- Stiffens a corner of the welded ladder frame that holds a glass lifter's suction pads.
- Datum: the inside corner where an upright tie meets a level rail. Both are 80 × 50 × 4 steel tube, its edges rounded to 8 mm, 80 mm deep and flush on both faces.
- Free length from the corner: 165 mm down the tie, as the corner below needs the other half, and 460 mm along the rail, to the next tie.
- The outer part of the frame hangs on this corner with up to 3.6 kN of upright shear. The frame turns full circle, so the load reverses.
- The joints must leave no open gaps that hold rain. The frame is powder-coated after joining.
- 80 a year.

The frame's own 80 × 50 × 4 tube in S355 does this job, so no other stock is needed. Its 80 mm depth lies flush with both neighbours and can be welded all round.

The brace rises at 35° to the rail and runs 125 mm along it, so its centre line meets the tie 88 mm from the corner, inside the 165 mm allowed. Between the two ties, the shear bends the rail as if it acted midway, 230 mm from the corner. If the brace takes all of that moment, at a lever of 125 × sin 35° = 72 mm, its force is 3.6 × 230 / 72 = 11.5 kN. On about 935 mm² that is 12 MPa. A lighter section would do, but would save little on a piece 153 mm long on its centre line.

Both ends are sawn to seat flat: 35° off square at the tie and 55° at the rail. Only along the two flush sides do they stand off the neighbours' rounded edges, by 1 mm at the inside of the wall and 8 mm at the outside. The weld must fill this groove, or it holds rain.

Welding closes the tube, so a 5 mm hole halfway along lets the hot air out, both then and in the coating oven. Left open, it would let rain in, and on a frame that turns full circle there is no place for it that always drains. So a 5 mm sealing plug, ribbed to hold in the 4 mm wall, is pressed in after powder-coating, once the frame is cool.

The part in CadQuery (millimetres):

```python
"""Brace. The origin is where its centre line meets the tie, 88 mm from the corner; X runs along the brace to the rail, Y through the frame's depth, and Z points to the corner's side."""

from math import cos, radians, tan
import cadquery as cq

VENT_D = 5  # in each tube that welding closes
RAIL_W, RAIL_H, RAIL_WALL, RAIL_R = 80, 50, 4, 8
BRACE_ANGLE, BRACE_RUN = 35, 125
BRACE_LENGTH = BRACE_RUN / cos(radians(BRACE_ANGLE))


def rounded_bar(w, h, r, reach):
    return cq.Workplane("YZ").rect(w, h).extrude(reach, both=True).edges("|X").fillet(r)


def bevelled(x, bevel, z):
    """The point at height z on the bevel that crosses the centre line at x."""
    return x + z * tan(radians(bevel)), z


ends = (0, BRACE_LENGTH)
bevels = (BRACE_ANGLE, BRACE_ANGLE - 90)
reach = BRACE_LENGTH + 2 * RAIL_H

tube = rounded_bar(RAIL_W, RAIL_H, RAIL_R, reach).cut(
    rounded_bar(RAIL_W - 2 * RAIL_WALL, RAIL_H - 2 * RAIL_WALL, RAIL_R - RAIL_WALL, reach)
)

# the side view between the two bevels, taller and deeper than the tube
outline = (
    cq.Workplane("XZ")
    .polyline([
        bevelled(ends[0], bevels[0], -RAIL_H),
        bevelled(ends[1], bevels[1], -RAIL_H),
        bevelled(ends[1], bevels[1], RAIL_H),
        bevelled(ends[0], bevels[0], RAIL_H),
    ])
    .close()
    .extrude(RAIL_W, both=True)
)

# the vent; a sealing plug closes it after powder-coating
vent = (
    cq.Workplane("XZ", origin=(BRACE_LENGTH / 2, RAIL_W / 2, 0))
    .circle(VENT_D / 2)
    .extrude(RAIL_WALL)
)

result = tube.intersect(outline).cut(vent)
```
